A paste divider has six equal lanes along one rotor. Design the housing of one lane. Housings stack at 50 mm pitch in a 120 mm steel bore, and must hold each other's angle yet part by hand.

From the housing's back face and the bore's axis:
- The rotor's axis is 10 mm low. A 34 mm journal needs support between 5.2 and 12.8 mm. Discs of 63.8 mm turn on both sides of it, at 0 to 5 and 13 to 17 mm.
- The hub, 63.8 mm across, runs from 17 to 50 mm.
- Two crossed vanes slide through it, each 84 mm long, 10 mm thick with round ends, and 28.6 mm high.
- Ports 26 mm long and 12 mm wide are centred at 35.5 mm, 28° below level on the inlet side and 25° on the outlet side.
- Paste at 10 bar; up to 2.4 kN on the journal at 17 rpm; no other lubricant.
- 2 to 55 °C; 60 a year.

Acetal suits a journal that only paste lubricates, as long as the paste reaches it. Sixty a year are cut from rod, since a mould wouldn't pay.

The cavity, 29 mm deep, follows the vanes. About the rotor's axis it has a 52.2 mm arc above and a 32.2 mm arc below, joined by curves that leave each vane tip 0.2 mm. The lower arc clears the hub by 0.3 mm and parts inlet from outlet. With the rotor 10 mm low, the walls above and below are both 17.6 mm thick.

The side windows are 21 mm wide, so 4 mm lands remain on both sides to carry the vanes across.

A 7.6 mm web at the back holds the journal: 2.4 kN on 34 × 7.6 mm is about 9 MPa. At 17 rpm it rubs at 0.03 m/s, which makes 0.28 MPa·m/s, nearly three times what plain acetal bears dry (about 0.1). So at full load the journal depends on the paste to wet and cool it, and its wear is unproven: gauge the bores when the stack is stripped, and change a housing before its bore has worn 0.2 mm to one side, as the discs rub soon after. Recesses of 64.4 mm let the discs turn free.

Outside it is 119.6 mm, as acetal gains about 0.4 mm on the steel bore by 55 °C. Two dogs behind fit open notches in front, with no blind hole to clean.

The part in build123d (millimetres):

```python
"""Chamber. One lane: closed at z = 0, where the rotor's journal runs in its wall; paste enters at -X and leaves at +X. It has no blind hole, and lifts off the next by hand."""

from math import atan2, cos, degrees, radians, sin
from build123d import *

LANE_PITCH = 50
RING_D = 119.6  # the acetal stays free in the 120 mm steel bore up to 55 deg C
RING_WALL, ECCENTRIC, HUB_D, HUB_PLAY, LEAD_IN = 21, 10, 64, 0.4, 0.5
RECESS_D = HUB_D + HUB_PLAY
VANE_T, VANE_PLAY, END_PLAY = 10, 0.2, 0.2  # the plays leave room for acetal to shrink on steel at 2 deg C
JOURNAL_D, JOURNAL_PLAY, JOURNAL_L = 34, 0.15, 7.8  # the paste turns the rotor at any friction under 0.4
CAP_H = 4
COUPLER_H = 5
DRIVE_L, BACK_RECESS = COUPLER_H + JOURNAL_L, COUPLER_H + END_PLAY
HUB_Z = END_PLAY + DRIVE_L + CAP_H
FRONT_RECESS = HUB_Z - CAP_H - END_PLAY
VANE_L = HUB_D + 2 * ECCENTRIC
WINDOW_W, WINDOW_TOP, WINDOW_LOW, WINDOW_IN, SCOOP_LOW, SCOOP_IN, WINDOW_R = 21, 24, -29, 24, -38, 40, 6
DOG_W, DOG_IN, DOG_H, DOG_R, DOG_PLAY, DOG_END_PLAY = 16, 11, 6, 3.5, 0.15, 0.3  # two dogs clock each chamber in open notches of the one before
UPRIGHT = (Align.CENTER, Align.CENTER, Align.MIN)
HANGING = (Align.CENTER, Align.CENTER, Align.MAX)


def outline(points, plane=Plane.XY):
    """A closed outline; a point's third number rounds that corner."""
    with BuildSketch() as sketch:
        with BuildLine():
            Polyline(*[p[:2] for p in points], close=True)
        make_face()
        for p in points:
            if len(p) > 2:
                fillet(sketch.vertices().sort_by_distance((*p[:2], 0))[0], p[2])
    face = sketch.face()
    return plane * (face if face.normal_at().Z > 0 else -face)


def half_section(points):
    """The half section (radius, z) of a turned piece; a point's third number chamfers that corner."""
    corners = []
    for before, p, after in zip(points[-1:] + points, points, points[1:] + points[:1]):
        here = Vector(*p[:2])
        corners += [tuple(here + (Vector(*q[:2]) - here).normalized() * p[2])[:2] for q in (before, after)] if len(p) > 2 else [p]
    return outline(corners, Plane.XZ)


def polar(radius, angle):
    return radius * cos(radians(angle)), radius * sin(radians(angle))


def wall_point(angle):
    """The chamber wall about the rotor's axis: two quarter turns of dwell, and two in which the vane slides."""
    mean = (VANE_L - VANE_T) / 2
    radius, rate = mean + ECCENTRIC * sin(radians(2 * angle)), 2 * ECCENTRIC * cos(radians(2 * angle))
    return Vector(*polar(radius, angle)) + Vector(*polar(VANE_T / 2 + VANE_PLAY, angle - degrees(atan2(rate, radius))))


def chamber_wall():
    steps = [wall_point(-45 + 7.5 * k) for k in range(13)]
    with BuildSketch() as sketch:
        with BuildLine():
            for side in (1, -1):
                for k in range(0, 12, 2):
                    ThreePointArc(*[(side * p.X, p.Y) for p in steps[k:k + 3]])
            for p, way in ((steps[0], -1), (steps[-1], 1)):
                ThreePointArc(p, (0, way * p.length), (-p.X, p.Y))
        make_face()
    return sketch.sketch


def dog_outlines(play=0):
    """At the top and the bottom of the rim, and drawn on into the air."""
    with BuildSketch() as sketch:
        with GridLocations(0, RING_D, 1, 2):
            RectangleRounded(DOG_W + play, 2 * DOG_IN + play, DOG_R + play / 2)
    return sketch.sketch


def dogs():
    """Both dogs, hanging from z = 0."""
    with BuildPart() as part:
        extrude(dog_outlines(), amount=-DOG_H)
        chamfer(part.edges().group_by(Axis.Z)[0], LEAD_IN)
        Cylinder(RING_D / 2, DOG_H, align=HANGING, mode=Mode.INTERSECT)
    return part.part


lane = (RING_WALL + LANE_PITCH) / 2
with BuildPart() as part:
    revolve(half_section([(0, 0), (RING_D / 2, 0), (RING_D / 2, LANE_PITCH, LEAD_IN), (0, LANE_PITCH)]), Axis.Z)
    add(dogs())
    extrude(Pos(0, 0, LANE_PITCH) * dog_outlines(DOG_PLAY), amount=-DOG_H - DOG_END_PLAY, mode=Mode.SUBTRACT)
    extrude(Pos(0, -ECCENTRIC, RING_WALL) * chamber_wall(), amount=LANE_PITCH, dir=(0, 0, 1), mode=Mode.SUBTRACT)
    with Locations((0, -ECCENTRIC)):
        Cylinder((JOURNAL_D + JOURNAL_PLAY) / 2, LANE_PITCH, align=UPRIGHT, mode=Mode.SUBTRACT)
    for z, depth in ((0, BACK_RECESS), (FRONT_RECESS, RING_WALL - FRONT_RECESS)):
        with Locations((0, -ECCENTRIC, z)):
            Cylinder(RECESS_D / 2, depth, align=UPRIGHT, mode=Mode.SUBTRACT)
    for side in (-1, 1):
        for low, floor in ((WINDOW_LOW, WINDOW_IN), (SCOOP_LOW, SCOOP_IN)):
            with BuildSketch(Plane.YZ.offset(side * floor)):
                with Locations(((low + WINDOW_TOP) / 2, lane)):
                    RectangleRounded(WINDOW_TOP - low, WINDOW_W, WINDOW_R)
            extrude(amount=side * RING_D, mode=Mode.SUBTRACT)

result = part.part
```
